A hydraulic damper that checks a hand lever inside a switch mechanism needs a fixed pivot for one of its eyes, one per switch and 1,000 a year. The pivot stands on an 8 mm structural steel plate with a 12 mm hole; measured from the plate's inner face, the eye's middle lies at 20.5 mm, and the eye is 10 mm thick with a 12 mm bore and swings through a small angle. If the lever slips from the operator's stick the damper pushes sideways with about 3.3 kN, and the eye must not work its way off.

The load is sideways and overhung, so I make the post thick up to the eye and thin only inside it. It is turned in one piece from S355, which welds to the plate. An 11.9 mm spigot, 8 mm long, fills the plate's hole and places the post for welding.

The body is 20 mm across and 15.3 mm high, which stops 0.2 mm short of the eye. An 11.96 mm journal goes on through the eye's 12 mm bore. At the root, 3.3 kN × 20.5 mm gives 86 MPa in the 20 mm section. At the journal's shoulder, 3.3 kN × 5.2 mm gives about 100 MPa. Both are far below yield.

A groove 9 mm across and 1.15 mm wide takes a retaining clip 0.2 mm beyond the eye. It lies outside the loaded length, so it weakens nothing. The end has a 0.6 mm lead-in.

The model, in build123d:

```python
"""Damper post."""

from build123d import *

CUT = Mode.SUBTRACT
RUN = 0.04  # what a journal is under its bush
END_PLAY = 0.2
LEAD_IN = 0.6
TANK_D = 465
FRONT_Y = -TANK_D / 2
BOSS_L = 22
PLATE_T = 8
PILLAR_L = 136
ARM_T = 8
CAM_T = 10
BACK_PLATE_Y = FRONT_Y - BOSS_L
DECK_Y = BACK_PLATE_Y - PLATE_T
FRONT_PLATE_Y = DECK_Y - PILLAR_L
FRONT_ARM_Y = -364
PIN_COLLAR = 1
CRANK_PIN_D = 12
CLIP_D = 9
CLIP_W = 1.15
STOP_SPIGOT = 12
POST_D = 20
CHECK_Y = FRONT_ARM_Y - ARM_T - PIN_COLLAR - CAM_T / 2
CHECK_POST_L = CHECK_Y - CAM_T / 2 - END_PLAY - FRONT_PLATE_Y
CHECK_CLIP_AT = CHECK_POST_L + CAM_T + 2 * END_PLAY


def turned(*profile):
    """A round piece from its (radius, z) outline."""
    with BuildPart() as piece:
        with BuildSketch(Plane.XZ):
            Polygon(*profile, align=None)
        revolve(axis=Axis.Z)
    return piece.part


def tube(d, bore, length):
    with BuildPart() as piece:
        with BuildSketch():
            Circle(d / 2)
            Circle(bore / 2, mode=CUT)
        extrude(amount=length)
    return piece.part


def spigot_pin(d, length):
    r = STOP_SPIGOT / 2 - 0.05
    return turned((0, -PLATE_T), (r, -PLATE_T), (r, 0), (d / 2, 0), (d / 2, length - 1), (d / 2 - 1, length), (0, length))


r, end = (CRANK_PIN_D - RUN) / 2, CHECK_CLIP_AT + 3
with BuildPart() as post:
    add(spigot_pin(POST_D, CHECK_POST_L))
    add(turned((0, CHECK_POST_L), (r, CHECK_POST_L), (r, end - LEAD_IN), (r - LEAD_IN, end), (0, end)))
    add(Pos(0, 0, CHECK_CLIP_AT) * tube(CRANK_PIN_D, CLIP_D, CLIP_W), mode=CUT)  # for the DIN 6799 clip

result = post.part
```
